Hands and a trailing hose must be kept off the moving belt on each side of a solar-panel robot, and 600 covers a year are needed for this. With x along the robot from its middle, y from its centreline and z from the glass, the belt runs from y 190 to 265, ends at x ±314 and reaches up to z 141; the body's flat side face is at y 165.2 between z 146 and 166, with M4 threads at x ±90 and ±270, z 154. The cover works outdoors in spray, may not rise above the deck at z 170 or pass x ±345 or y 290, and has to bear a 100 N hand on its outer edge.

A bent sheet covers the belt from above, on its outer side and at both ends: 2 mm 5052, laser cut, welded at the corners and powder coated. A flange lies against the body's side with four 4.5 mm holes, and the top runs out level with the deck to y 288, 23 mm past the belt. Its underside is about 27 mm above the belt's highest point.

The top is 660 mm long, slightly longer than the belt. At each end it turns down at x ±330, which leaves 14 mm to the curve of the belt, and this also stiffens the free ends.

A 100 N hand on the outer edge acts 121 mm from the flange. If only 180 mm of the bend carried it, the stress would be 6 × 12,100 / (180 × 2²) = 101 MPa, about half the sheet's yield. The top therefore needs no outer bracket.

A top alone doesn't keep hands off the belt. If it ends at y 278 with its side and ends open, the belt is only 13 mm in for fingers curled round the outer edge and, at its highest, 27 mm down. The top therefore runs out to y 288 and turns down there to z 72, with a 9 mm hole opposite each screw for the screw and its key. The ends turn down to z 25, and past x ±275 the outer side comes as low, with the corners welded. The brush heads hang lower than that at work, so the robot loses no clearance; the belt is tensioned with the cover off. Above z 72 nothing on the track stands out past y 283, and below it the track's own outer plate covers most of the belt's side.

The same 180 mm of bend, with a second moment of 120 mm⁴, would let the top tilt by 100 × 121² / (2 × 70,000 × 120) = 0.087 under the hand. That would swing the side's foot, 98 mm lower, 8.5 mm in, against the drive shaft's turning end at y 283. A rubber pad 12 mm across and 6 mm thick is therefore stuck inside the side at x ±243, z 93, and rests on the outer plate above the shaft. The same cover goes on either side of the robot, so it has a pad at each end, and only the one by the shaft bears.

The last 25 mm over the glass have to stay open at the ends for the track to run, and 17 mm or more are open under the outer plate. Fingers can still reach the belt there, so the cover carries a warning sign on each end and on its side. The pads and signs are stuck on after coating, and the model shows neither.

The part in CadQuery (millimetres):

```python
"""Track guard."""

import cadquery as cq

CLEAR = {3: 3.4, 4: 4.5, 5: 5.5, 6: 6.6, 8: 8.4}
SKIN_T = 2
DECK_Z = 170
TUB_W = 326
SKIRT_GAP = 0.2
SKIRT_L = 596
SKIRT_Z = 146
WALL_Y = TUB_W / 2
DECK_Y = WALL_Y + SKIRT_GAP + SKIN_T
GUARD_X, GUARD_Y, GUARD_Z = 330, 288, 72  # outer faces of the ends and of the side, and the side's foot
GUARD_LOW_X, GUARD_LOW_Z = 275, 25  # past this x the side comes as low as the ends
GUARD_KEY_HOLE = 9  # in the side, for a screw and its key
GUARD_SCREWS, GUARD_SCREW_Z = (-270, -90, 90, 270), 154

BEND = 2 * SKIN_T  # outside radius of the bends; the inside radius is SKIN_T
inner, outer, fold_z = DECK_Y + BEND, GUARD_Y - BEND, DECK_Z - BEND
side = [(GUARD_X, fold_z), (GUARD_X, GUARD_LOW_Z), (GUARD_LOW_X, GUARD_LOW_Z), (GUARD_LOW_X, GUARD_Z)]
screws = [(x, GUARD_SCREW_Z) for x in GUARD_SCREWS]

# The top and the ends
guard = (
    cq.Workplane("XZ", origin=(0, inner, 0))
    .moveTo(GUARD_X, GUARD_LOW_Z)
    .vLineTo(fold_z)
    .tangentArcPoint((-BEND, BEND))
    .hLineTo(-GUARD_X + BEND)
    .tangentArcPoint((-BEND, -BEND))
    .vLineTo(GUARD_LOW_Z)
    .hLine(SKIN_T)
    .vLineTo(fold_z)
    .tangentArcPoint((SKIN_T, SKIN_T))
    .hLineTo(GUARD_X - BEND)
    .tangentArcPoint((SKIN_T, -SKIN_T))
    .vLineTo(GUARD_LOW_Z)
    .close()
    .extrude(-(outer - inner))
)

# The side; rubber pads stuck inside it at x 243 and -243, z 93 keep it off the drive shaft
side_fold = (
    cq.Workplane("YZ")
    .moveTo(GUARD_Y, fold_z - 1)
    .vLineTo(fold_z)
    .tangentArcPoint((-BEND, BEND))
    .hLineTo(outer - 1)
    .vLine(-SKIN_T)
    .hLineTo(outer)
    .tangentArcPoint((SKIN_T, -SKIN_T))
    .vLineTo(fold_z - 1)
    .close()
    .extrude(GUARD_X - BEND, both=True)
)
side_plate = (
    cq.Workplane("XZ", origin=(0, GUARD_Y, 0))
    .polyline(side + [(-x, z) for x, z in side[::-1]])
    .close()
    .extrude(SKIN_T)
)
# the ends are welded to the side
end_strips = (
    cq.Workplane("XY", origin=(0, outer, GUARD_LOW_Z))
    .rarray(2 * GUARD_X - SKIN_T, 1, 2, 1)
    .box(SKIN_T, GUARD_Y - outer, fold_z - GUARD_LOW_Z, centered=(True, False, False))
)

# The flange that is screwed on along the skirt
flange = (
    cq.Workplane("YZ")
    .moveTo(inner + 1, DECK_Z)
    .hLineTo(inner)
    .tangentArcPoint((-BEND, -BEND))
    .vLineTo(SKIRT_Z)
    .hLine(SKIN_T)
    .vLineTo(fold_z)
    .tangentArcPoint((SKIN_T, SKIN_T))
    .hLineTo(inner + 1)
    .close()
    .extrude(SKIRT_L / 2, both=True)
)

screw_holes = cq.Workplane("XZ").pushPoints(screws).circle(CLEAR[4] / 2).extrude(-inner)
key_holes = (
    cq.Workplane("XZ", origin=(0, GUARD_Y, 0))
    .pushPoints(screws)
    .circle(GUARD_KEY_HOLE / 2)
    .extrude(SKIN_T)
)

result = (
    guard.union(side_fold)
    .union(side_plate)
    .union(end_strips)
    .union(flange)
    .cut(screw_holes)
    .cut(key_holes)
)
```
